Every chest has five stacking coin trays, so this bottom board is needed 1,000 times a year. It carries 24 coins, about 7 N, and the tray is lifted by it.

Take the tray's centre as datum. The rims round the edge have a rebate 3 mm high on the inside, whose upright faces are 163.5 mm from the centre at the ends and 109 mm at front and back. The board's underside must be flush with the rims. Dividers are glued across the top and stiffen it.

Lifting ribbons, 20 mm wide and 0.25 mm thick, are glued underneath and turn up round the board's edge. Their inner faces rise 159.75 mm from the centre at mid-end, or 105.25 mm at mid-front. Four trays in each chest use the end ribbons and one uses the front ribbon. Room humidity varies through the year.

Plywood keeps its size as humidity changes, so the board can be glued to rims on all four sides. At 3 mm it fills the rebate's height, and the dividers above do the stiffening.

It is sawn to 326.4 x 217.4 mm, which leaves 0.3 mm to the rebate's face all round.

The ribbons need a way up between board and rim. I rout a notch 26 mm wide and 3.45 mm deep at the middle of each end and of the front. The bottom of the notch lies on the ribbon's inner face. With 3 mm corner radii from the cutter, its straight part is 20 mm, just the ribbon's width, so the ribbon turns up flat.

All three notches are cut in every board. Two kinds of tray then share one part and one jig, at the cost of a notch or two left empty.

The part in CadQuery (millimetres):

```python
"""Tray base. Notched where a tab comes up round its edge."""

import cadquery as cq

FIT = 0.3  # room between the board's edge and the rebate's face
COLUMNS = 6
ROWS = 4
CELL = 47.5
CORE, VELVET = 6, 0.5
BASE = 3
REBATE = 3
RIBBON = 0.25
TAB_NOTCH = 26
TAB_NOTCH_R = 3
STRIP = CORE + 2 * VELVET
PITCH = CELL + STRIP
FIELD_L, FIELD_D = COLUMNS * PITCH - STRIP, ROWS * PITCH - STRIP
BASE_L, BASE_D = (side + 2 * (VELVET + REBATE - FIT) for side in (FIELD_L, FIELD_D))
GRID_L, GRID_D = FIELD_L - 2 * RIBBON, FIELD_D - 2 * RIBBON  # the tabs pass between grid and rim

END_TABS = [(side * (GRID_L + TAB_NOTCH) / 2, 0) for side in (1, -1)]
FRONT_TAB = (0, -(GRID_D + TAB_NOTCH) / 2)

notches = (
    cq.Workplane("XY")
    .pushPoints([*END_TABS, FRONT_TAB])
    .rect(TAB_NOTCH, TAB_NOTCH)
    .extrude(BASE)
    .edges("|Z")
    .fillet(TAB_NOTCH_R)
)

result = (
    cq.Workplane("XY")
    .box(BASE_L, BASE_D, BASE, centered=(True, True, False))
    .cut(notches)
)
```
